The clear housing round a crane's hoist has a frame with stainless steel posts. This part is a top edge of that frame, between two corner posts.

- Datum: middle of its length, x along it.
- Posts: 20 mm square, with facing sides at x ±286. Top and outer faces must end flush with theirs.
- A sheet cover lies on top, held by M5 screws at x ±160, 10 mm in from the outer face.
- A pane lies against the outer face, held by one M5 screw at x 0, 10 mm below the top.
- Cover and pane must lie flat, and come off often for service.
- Once the frame is together, the inside can't be reached with a spanner.
- A fitter may lean on it with 200 N.
- It travels with the trolley, so keep it light. 10 a year.

Flush faces on 20 mm posts call for a 20 mm square section. Tube keeps it light: with a 2 mm wall its section modulus is 787 mm³, and a fitter's 200 N at the middle gives 28.6 N m and 36 MPa. It sags half a millimetre. I saw stainless tube to 572 mm, so that it fits between the posts and welds at both ends.

The screws are the harder part. A 2 mm wall holds only two and a half turns of M5, too few for a cover that comes off often, and nobody can hold a nut inside. So each place gets a 7 mm hole for a blind rivet nut, which is set from outside. The holes are countersunk to 8 mm to sink the nut's head flush, and the cover and pane lie flat over it. There are two holes in the top and one in the outer face, drilled in a jig.

The model, in build123d:

```python
"""Upper rail."""

from build123d import *

def both(size):
    return -size, size


RIVET_HOLE = 7
RIVET_HEAD = 8
PLATE_T = 10
TROLLEY_GAP = 136
TUBE = 20
TUBE_WALL = 2
BAY_W = 430
BOX_H = 300
BOX_D = 530
BAY_STEP = 80
UPPER_W = 612
UPPER_H = 250
DOOR_SCREWS, BACK_SCREWS, FLANK_SCREWS, UPPER_SCREWS, END_SCREWS = both(150), (*both(360), *both(120)), both(190), both(80), both(60)  # of the upright panes
FRONT_SCREWS, REAR_SCREWS, SIDE_SCREWS = (-100, 0, 100), (-320, 0, 320), both(160)  # of the floor and the roof
CARRIER_BOLT = 34
CARRIER_Y = TROLLEY_GAP / 2 + PLATE_T
COVER_SCREWS = both(160)
CONTROL_SCREWS = (-250, -220, -190)
X, Y, Z = Vector(1, 0, 0), Vector(0, 1, 0), Vector(0, 0, 1)
CUT = Mode.SUBTRACT


def at(x, y, z, up=Z, along=None):
    """A place whose own z points along up, and whose own x along the other way given."""
    return Plane((x, y, z), x_dir=along or (Y if abs(up.X) > 0.9 else X), z_dir=up).location


CARRIER_NUTS, LONG_RAIL = both(CARRIER_Y + CARRIER_BOLT), BOX_D + BAY_STEP - 2 * TUBE
CONTROL_NUTS = [y + BAY_STEP / 2 for y in CONTROL_SCREWS]
TUBE_FACES = (Z, -Y, -Z)
FRAME = {  # length, and the rivet nuts in each of these faces
    "Frame post": (BOX_H,),
    "Front rail": (BAY_W - 2 * TUBE, FRONT_SCREWS, DOOR_SCREWS),
    "Rear rail": (2 * BAY_W - 2 * TUBE, REAR_SCREWS, BACK_SCREWS),
    "Left rail": (BOX_D - 2 * TUBE, SIDE_SCREWS, FLANK_SCREWS),
    "Right rail": (LONG_RAIL, SIDE_SCREWS, FLANK_SCREWS),
    "Step rail": (BAY_STEP, (), both(TUBE)),
    "Left cross rail": (BOX_D - 2 * TUBE, CARRIER_NUTS),
    "Right cross rail": (LONG_RAIL, [y + BAY_STEP / 2 for y in CARRIER_NUTS], (), CONTROL_NUTS),
    "Control rail": (LONG_RAIL, (), (), CONTROL_NUTS),
    "Upper post": (UPPER_H, END_SCREWS, UPPER_SCREWS),
    "Upper rail": (UPPER_W - 2 * TUBE, COVER_SCREWS, [0]),
}


def frame_tube(long, *rows):
    """Square tube along x, with countersunk holes for rivet nuts."""
    with BuildPart() as tube:
        with BuildSketch(Plane.YZ):
            Rectangle(TUBE, TUBE)
            Rectangle(TUBE - 2 * TUBE_WALL, TUBE - 2 * TUBE_WALL, mode=CUT)
        extrude(amount=long / 2, both=True)
        for row, way in zip(rows, TUBE_FACES):
            for x in row:
                with Locations(at(x, 0, 0, way) * Pos(0, 0, TUBE / 2)):
                    CounterSinkHole(RIVET_HOLE / 2, RIVET_HEAD / 2, 2 * TUBE_WALL, 90)
    return tube.part


result = frame_tube(*FRAME['Upper rail'])
```
